The charging stand of our pipette controller is an open-bottomed shell. This part closes it, carries four 10 mm stick-on feet and holds the charging socket.

Origin: the drain's axis, at the shell's lower edge; x rearward, z up, in mm.

- Opening: x = -95.3 to 39.6 (40.8 in the 6.4 wide port). It is 31.5 wide in front, 63 at x = 7.5 (62.5 at z = 2, as the sides lean inwards) and 36 at the rear, stepping out 1.6 a side between x = -85.3 and 31.7.
- Shell bosses, with 1.7 holes 10.5 deep, end at (-77.5, 0, 11) and (18.5, ±7, 24).
- Drain tube: 6.8 across, ending at z = 0.
- Socket: 6.4 wide, 11.5 long, mouth at x = 39.2, underside at z = 2. A rib of the shell holds it down. It must not shift when a plug is pushed in.

The docked handpiece weighs up to 200 g. Expect spills and 70% ethanol, at 10 to 35 °C. 30,000 a year.

The stand needs a floor that holds the socket and lets a spill out. At 30,000 a year an injection mould pays, and in ABS it gives the plate, screw towers and socket ribs in one piece.

The plate is 2 mm thick and follows the opening, steps included. The shell's sides lean inwards, so at x = 7.5 they leave only 62.5 mm at the plate's top. A plate 62.8 mm wide would collide there by about 0.14 mm a side, so both corners lie 31.1 mm off the middle: the plate is 62.2 mm wide and clears the shell by about 0.15 mm a side. Three hollow towers rise from it to meet the shell's bosses at 11 and 24 mm. The screw heads sit up inside them, 3.5 mm below the towers' tops, so one 13 mm screw suits both heights and enters the boss by 13 - 3.5 = 9.5 mm.

A 7.6 mm hole clears the drain tube by 0.4 mm all round. The tube runs right through, so liquid leaves under the plate and not on top of it, where the socket is.

Ribs 3 mm high stand 0.05 mm from the socket's sides and back. The back rib takes the push of the plug, and a second rib behind it props it.

The model, in FreeCAD:

```python
"""Stand base. The brief's origin, on the drain's axis at the shell's lower edge, is at (41.5, 0, 3) here."""

import FreeCAD as App
import Part
from FreeCAD import Vector

WALL = 2
SCREW_SEAT = 3.5
FLOOR = 3
DRAIN_X = 41.5
DRAIN_D = 4.4
BASE = [(-53.6, -15.3), (-43.6, -16.7), (-43.6, -18.3), (49, -31.1), (72.9, -22.4), (72.9, -20.8), (81, -17.7), (81, -3), (82.3, -3)]
BASE_SCREWS = [(-36, 0, 14), (60, -7, 27), (60, 7, 27)]  # x, y, top of the base's tower

top = FLOOR + WALL
corners = BASE + [(x, -y) for x, y in BASE[::-1]]
outline = Part.makePolygon([Vector(x, y, FLOOR) for x, y in corners + corners[:1]])
base = Part.Face(outline).extrude(Vector(0, 0, WALL))

for x, y, z in BASE_SCREWS:
    seat = z - SCREW_SEAT
    base = base.fuse(Part.makeCone(4, 3.5, z - top, Vector(x, y, top)))
    base = base.cut(Part.makeCone(2.65, 2.25, seat - FLOOR, Vector(x, y, FLOOR)))
    base = base.cut(Part.makeCone(1.25, 1.2, SCREW_SEAT, Vector(x, y, seat)))

base = base.cut(Part.makeCylinder(DRAIN_D / 2 + 1.6, WALL, Vector(DRAIN_X, 0, FLOOR)))

for x0, x1, y0, y1 in ((67.85, 69.15, -2, 2), (64.5, 68.7, -0.65, 0.65), (75, 80, 3.25, 4.55), (75, 80, -4.55, -3.25)):  # fence round the socket
    base = base.fuse(Part.makeBox(x1 - x0, y1 - y0, 3, Vector(x0, y0, top)))

result = base.removeSplitter()
Part.show(result)
```
